Inside a robot's wrist joint, wires pass along the axis of a hollow rotor that spins at up to 3000 rpm. A part is needed that shields them and also carries the output's angle to an encoder at the rear. Measured from the driven face, it sits in a 14 mm reamed hole in the steel output flange, from 4 to 18 mm. The rotor's bore is 15 mm. A lip seal for a 14 mm shaft, turning with the rotor, runs on it at 32 to 35 mm. The encoder ring has a 14 mm bore from 88.8 to 90.3 mm, where it seats on a shoulder, and then an M13x0.5 thread up to 93.8 mm; it should run true within 0.03 mm. The wire bundle is 3.1 mm thick and twists by 175° each way. Yearly need: 900.

Seal, press fit and fine thread all ask for steel, so I turn C45 precision tube between collet and centre, harden it under the seal, then grind its outside in one setting. That keeps the encoder's seat in line with the flange's.

The first 14 mm are ground to 14.025 mm and pressed into the flange, which needs no screw or key for the small drag of the seal. The rest is 13.98 mm and stands 0.5 mm clear of the rotor. A 10 mm bore gives the wires room to twist and leaves a 2 mm wall. At 90.3 mm the tube steps down to the 13 mm thread, with a 1 mm relief groove so that the ring seats squarely; the wall there is still 1.1 mm. The tube is blackened against rust. A lip seal wants at least 45 HRC under it, and C45 tube that isn't hardened has less than 25: at π × 14 mm × 50/s = 2.2 m/s the lip would wear a groove and leak. So the tube is induction hardened to 50 HRC from 30 to 37 mm, 2 mm past the seal at each end. That is done between turning and grinding, so that grinding takes off what the heat distorts; press fit and thread stay soft. The land's wear still has to be tested.

The part in FreeCAD (millimetres):

```python
"""Wrist cable tube."""

import FreeCAD as App
import Part
from FreeCAD import Vector

CLOSE_FIT = 0.02
TUBE_PRESS = 0.025
LEAD_IN = 0.5

tube_d = 14
ring_thread = (tube_d - 1, 0.5)
flange_t = 4
hub_top = 18
deck = 76.5

BOARD_Z = 10
STUD_H = 6
BOARD_T = 1.6
SHIM = (3, 6, 1)  # DIN 988: bore, diameter, thickness
READER_Z = BOARD_Z + BOARD_T + SHIM[2] + STUD_H
READER_H, AIR_GAP = 0.9, 0.4  # the encoder chip under a board, and from its face to its ring
OUTPUT_RING_TOP = READER_Z - READER_H - AIR_GAP
RING_THREAD_L = 3.5
RING_RELIEF = 1
RING_SEAT = OUTPUT_RING_TOP - RING_THREAD_L
CABLE_TUBE_WALL = 2


def half_section(*corners):
    """The sketch of a turned shape from (diameter, z) corners; a third number chamfers that corner."""
    ring, points = [Vector(c[0] / 2, 0, c[1]) for c in corners], []
    for k, (corner, here) in enumerate(zip(corners, ring)):
        neighbours = (ring[k - 1], ring[(k + 1) % len(ring)])
        points += [here + (n - here).normalize() * corner[2] for n in neighbours] if len(corner) > 2 else [here]
    return Part.Face(Part.makePolygon(points + points[:1]))


stock = 0

end, seat = deck + OUTPUT_RING_TOP, deck + RING_SEAT
d, bore = tube_d - CLOSE_FIT + 2 * stock, tube_d - 2 * CABLE_TUBE_WALL
nose, pitch = ring_thread
tight = max(d, tube_d + TUBE_PRESS)
root, high = nose - 1.5 * pitch, seat + RING_RELIEF

section = half_section(
    (bore, flange_t), (tight, flange_t, LEAD_IN + stock), (tight, hub_top),
    # Induction hardened to 50 HRC from z = 30 to 37, where the lip seal runs, before it is ground
    (d, hub_top), (d, seat, 0.15 + stock),
    (root, seat), (root, high),
    (nose, high), (nose, end, 0.3), (bore, end),
)

result = section.revolve(Vector(0, 0, 0), Vector(0, 0, 1), 360)
Part.show(result)
```
